- A green jet nozzle that shows at the end of each lobe of a toy robot's white backpack.
- Opening: 12.1 × 6.1 mm with round ends, long side level, cut straight fore and aft through a 1.3 mm ABS wall.
- That wall slants: its top edge lies further back, about 36 degrees from upright.
- The lobe is hollow and open at the front until the pack is mounted, so the nozzle can be fitted from either side.
- The piece is small enough to choke on. It must stay put under a 90 N pull and when pressed with a thumb.
- The toy is for under-threes; no sharp edges.
- Quantity: 120,000 a year, two in each toy.

Because a loose nozzle is a choking hazard, it goes in from inside the lobe and stops on a flange. The flange stands out 1 mm all round and is 1 mm thick, and it follows the wall's slant so that it lies flat against it. A 90 N pull then bears on about 32 mm², under 3 MPa, and needs no glue. A push is different: only solvent on the flange resists it, and that joint is to be tested.

ABS suits the solvent, since the pack is ABS too, and the green goes right through.

The body is 12 × 6 mm and narrows rearward by 0.6 degrees, which guides it into the opening and frees it from the mould. It stands 3.5 mm proud of the slanted wall. I hollow it from the front to leave walls of about 1.1 mm, so it does not sink. The visible end is dished by 0.6 mm to read as a nozzle, and its outer edge is rounded to 0.4 mm. The rim of the dish is rounded to 0.3 mm all round: because the end slants, its lower side would otherwise be a bare edge of about 54 degrees, too sharp for this toy.

The model, in CadQuery:

```python
"""Pack nozzle. A dished cap that comes through the backpack's end from inside, up to its flange."""

import math
import cadquery as cq

LONG_DRAFT = 0.6
PACK_WALL = 1.3
PACK_END = [(41, 66.3), (49, 77.5)]
NOZZLE_Z = 72.3
NOZZLE = (12, 6)
NOZZLE_PROUD = 3.5

(low_y, low_z), (high_y, high_z) = PACK_END
run, rise = high_y - low_y, high_z - low_z


def slope(degrees):
    return math.tan(math.radians(degrees))


def before_end(depth=0):
    """All that lies so far inside the slanted end of the backpack's lobes."""
    inset = depth * math.hypot(run, rise) / rise
    bottom, top = low_z - 2 * rise, high_z + 3 * rise
    return (
        cq.Workplane("YZ")
        .polyline([(low_y - 2 * run - inset, bottom), (high_y + 3 * run - inset, top), (0, top), (0, bottom)])
        .close()
        .extrude(60, both=True)
    )


def nozzle_prism(start, end, grow=0, draft=0):
    """The nozzle's outline drawn out along y, widening by its draft."""
    length, width = NOZZLE[0] + 2 * grow, NOZZLE[1] + 2 * grow
    base = cq.Workplane("XZ", origin=(0, start, NOZZLE_Z)).slot2D(length, width)
    if not draft:
        return base.extrude(start - end)
    wider = 1 + (end - start) * slope(draft) / (width / 2)
    return base.workplane(offset=start - end).slot2D(length * wider, width * wider).loft(ruled=True)


nozzle = nozzle_prism(39, 58, draft=-LONG_DRAFT).intersect(before_end(-NOZZLE_PROUD))
nozzle = nozzle.faces(">Y").edges().fillet(0.4)
nozzle = (
    nozzle.union(nozzle_prism(30, 55, grow=1).intersect(before_end(PACK_WALL)))
    .cut(before_end(PACK_WALL + 1))
    .cut(nozzle_prism(36, 58, grow=-1.1, draft=-LONG_DRAFT).intersect(before_end(1.7 - NOZZLE_PROUD)))
    .cut(nozzle_prism(45, 58, grow=-1.5).cut(before_end(0.6 - NOZZLE_PROUD)))
)
end = nozzle.faces(cq.selectors.DirectionMinMaxSelector(cq.Vector(0, rise, -run))).val()  # the face that stands out furthest, square to the slant
nozzle = nozzle.newObject(end.innerWires()[0].Edges()).fillet(0.3)  # the dish's rim

result = nozzle
```
